When a robot vacuum docks, its station sucks the dust bin empty through the bin's floor; at all other times that outlet must stay shut. The floor is 2 mm thick. It has three windows side by side, each 8.3 x 16 mm with bars of 2 mm between, and their common centre is the datum. Two holes of 2.4 mm lie at x ±9.5, y +10.2. Below is a hole in the chassis that spans x ±20 and y −13.5 to +14.5, 3.7 mm deep, and then a duct of 37 x 25 mm. The robot's own fan can pull 30 kPa upward on the closed outlet. The station's suction must swing it open downward by about 45°. Dust, hair and the odd rinse; 300,000 a year.

A hinged plate would need a pin, a spring and a seal. One sheet of silicone does all three jobs, stays soft for years and can be rinsed, so I press and cure it in a mould.

Pressed flat, it measures 34.6 x 24.6 mm and overlaps the windows by 2.8 mm at the sides and the free edge. The robot's fan pulls it tight against the floor: 0.03 MPa on 400 mm² is 12 N, and the bars share that out, so it only spans 8.3 mm at a time.

The thickness of 1.4 mm weighs sealing at rest against easy opening. From studs to free edge are 21 mm, and with a modulus of 2.5 MPa the edge of a flat sheet sags about 0.7 mm under its own weight. The station's draught bends it down easily. But with the robot's fan off, a flat flap doesn't shut the outlet: that sag leaves a slit of 0.7 mm along the free edge, and dust trickles out. So I mould it with an upward bow from the studs, in the mirror image of the sag and 3 mm high at the free edge. The bin's floor holds it flat, and it presses shut with about three times its own weight; the station still needs less than 1 kPa to open it.

Two studs hold one edge. Their necks of 2.36 mm fill the holes, and barbs of 3.3 mm snap through, with a taper to lead them in. No glue or screw is needed.

The part in build123d (millimetres):

```python
"""Dust flap, as it leaves the mould; in the robot the bin's floor holds it flat. The origin is the robot's centre on the ground: the common centre of the windows is at x 45.5, y 24, and the underside of the bin's floor at z 30.7."""

from build123d import *

DRAFT = 1
PLATE = 30.7
DUST_PORT = (27, 64, 12, 37)


def outline(points, r=0):
    if sum(a[0] * b[1] - b[0] * a[1] for a, b in zip(points, [*points[1:], points[0]])) < 0:
        points = points[::-1]
    with BuildSketch() as sketch:
        Polygon(*points, align=None)
        if r:
            fillet(sketch.vertices(), r)
    return sketch.sketch


def rect(u0, u1, v0, v1, r=0):
    return outline([(u0, v0), (u1, v0), (u1, v1), (u0, v1)], r)


PLANES = {"z": Plane.XY, "x": Plane.YZ, "y": Plane.XZ}  # sketches across x are (y, z), across y (x, z)


def prism(sketch, a, b, draft=DRAFT, axis="z"):
    """The sketch at level a, extruded to level b and narrowing toward it by the draft."""
    a, b = (-a, -b) if axis == "y" else (a, b)
    solids = []
    for face in [f for s in (sketch if isinstance(sketch, list) else [sketch]) for f in s.faces()]:
        solid = Solid.extrude(face, (0, 0, b - a))
        if draft:
            sides = [f for f in solid.faces() if abs(f.normal_at().Z) < 0.5]
            solid = solid.draft(sides, Plane((0, 0, 0), z_dir=(0, 0, b - a)), draft)
        solids.append(solid.moved(PLANES[axis].offset(a).location))
    return solids[0] if len(solids) == 1 else Compound(solids)


def turned(profile, at=(0, 0), axis="z", r=0):
    """A profile of (radius, level) revolved about an axis through that point."""
    face = outline([(p, -h if axis == "y" else h) for p, h in profile], r).face().moved(Plane.XZ.location)
    return Solid.revolve(face, 360, Axis.Z).moved(PLANES[axis].location * Location((*at, 0), 90))


def put(shapes, mode=Mode.ADD):
    add([s for shape in (shapes if isinstance(shapes, list) else [shapes]) for s in shape.solids()], mode=mode)


def pad(sketch, a, b, draft=DRAFT, axis="z"):
    put(prism(sketch, a, b, draft, axis))


BIN_FLOOR = PLATE + 2
FLAP = (DUST_PORT[0] + 1.2, DUST_PORT[1] - 1.2, DUST_PORT[2] + 1.2, DUST_PORT[3] + 0.8)
FLAP_STUDS = [(x, FLAP[3] - 3.6) for x in (36, 55)]
BOW, SHORTER = 3, 0.24  # height of the free edge as moulded, and what the sheet gains in length when it is pressed flat


def flap_side():
    """The sheet across x: flat behind the studs, and bowed up from them in the mirror image of its sag."""
    free, root, back = FLAP[2], FLAP_STUDS[0][1], FLAP[3] + 1
    top, under = [Edge.make_bezier(*[(root + (free - root) * k / 4, z + BOW * rise, 0) for k, rise in enumerate((0, 0, 1 / 3, 2 / 3, 1))]) for z in (PLATE, PLATE - 1.4)]
    end = Wire.make_polygon([top @ 0, (back, PLATE, 0), (back, PLATE - 1.4, 0), under @ 0], close=False)
    return Face(Wire([*end.edges(), under, Edge.make_line(under @ 1, top @ 1), top]))

with BuildPart() as part:
    pad(flap_side(), FLAP[0] - 1, FLAP[1] + 1, 0, "x")
    put(prism(rect(FLAP[0], FLAP[1], FLAP[2] + SHORTER, FLAP[3], 2), PLATE - 2, PLATE + BOW + 1, 0), Mode.INTERSECT)
    put([turned([(0, PLATE - 0.7), (1.18, PLATE - 0.7), (1.18, BIN_FLOOR + 0.03), (1.65, BIN_FLOOR + 0.03), (0.7, BIN_FLOOR + 2), (0, BIN_FLOOR + 2)], p) for p in FLAP_STUDS])

result = part.part
```
